Air for a Dunlop valve passes from a lever-locked pump connector into a sprung plastic clip through this part. The connector takes an 8V1 stem, 7.7 mm with 32 threads an inch, 8.4 mm deep to a stop, and then pushes a 2 mm pin 1.8 mm into its mouth. On the clip side, measured inward from the jaw's outer face, the plastic is 3.5 mm thick inside a 14 mm round boss, and on its inner face sits a rubber seat with a 2.6 mm air hole and a 4.4 mm recess, 2 mm deep, which the part must hold and seal; 5 bar and the clip's spring each load it with about 23 N along its axis, and 100,000 are needed yearly.

One end copies a Schrader valve and the other holds rubber, with the jaw's plastic between. I turn it from brass bar in one chucking, nickel plate it and have the jaw moulded round it.

- **Shank.** The 8V1 end is 10 mm long, so the connector reaches its stop with 1.6 mm to spare before the jaw.
- **Bore 3 mm.** The connector's 2 mm pin enters it and still leaves about 3.9 mm² for air.
- **Anchor.** An 8.2 mm body carries a 9.5 mm flange inside the plastic. Its shoulder is 18 mm², so even both loads together, 46 N, give only 2.6 MPa.
- **Spigot.** It is 4.6 mm across and 2 mm long, with a 5.4 mm barb at its end. The rubber's 4.4 mm recess stretches over it, which holds the seat and keeps air from getting behind it.

The model, in CadQuery:

```python
"""Clip nipple. Its barbed spigot holds the rubber seat and keeps the air from getting behind it.

z = 0 is the shank's mouth; the jaw's outer face lies at z = 10 and its inner face at z = 13.5.
"""

import cadquery as cq

SCHRADER_D = 7.7
SHANK_NECK = 6.6
SHANK_RELIEF = 1.2
CUP_FLOOR = 3.5
NIPPLE_FLANGE = 9.5
NIPPLE_FLANGE_T = 1
NIPPLE_L, NIPPLE_BORE = 10, 3
NIPPLE_SEAT, SPIGOT_D, SPIGOT_BARB_D, SPIGOT_L = 8.2, 4.6, 5.4, 2


def schrader_shank(length):
    """A male 8V1 thread from z = 0, with its lead and relief."""
    return (
        cq.Workplane("XY")
        .circle(SCHRADER_D / 2)
        .extrude(length - SHANK_RELIEF)
        .faces("<Z")
        .chamfer(0.5)
        .faces(">Z")
        .workplane()
        .circle(SHANK_NECK / 2)
        .extrude(SHANK_RELIEF)
    )


def nipple_head(start):
    """The nipple's end, with the flange that the jaw is moulded round."""
    flange = start + CUP_FLOOR - SHANK_RELIEF
    seat = cq.Workplane("XY", origin=(0, 0, start)).circle(NIPPLE_SEAT / 2).extrude(CUP_FLOOR)
    return seat.union(
        cq.Workplane("XY", origin=(0, 0, flange - NIPPLE_FLANGE_T))
        .circle(NIPPLE_FLANGE / 2)
        .extrude(NIPPLE_FLANGE_T)
    )


nipple = (
    schrader_shank(NIPPLE_L)
    .union(nipple_head(NIPPLE_L))
    .faces(">Z")
    .workplane()
    .circle(SPIGOT_D / 2)
    .extrude(SHANK_RELIEF)
    .faces(">Z")
    .workplane()
    .circle(SPIGOT_BARB_D / 2)
    .extrude(SPIGOT_L - SHANK_RELIEF)
    .faces(">Z")
    .workplane()
    .hole(NIPPLE_BORE)
)

result = nipple
```
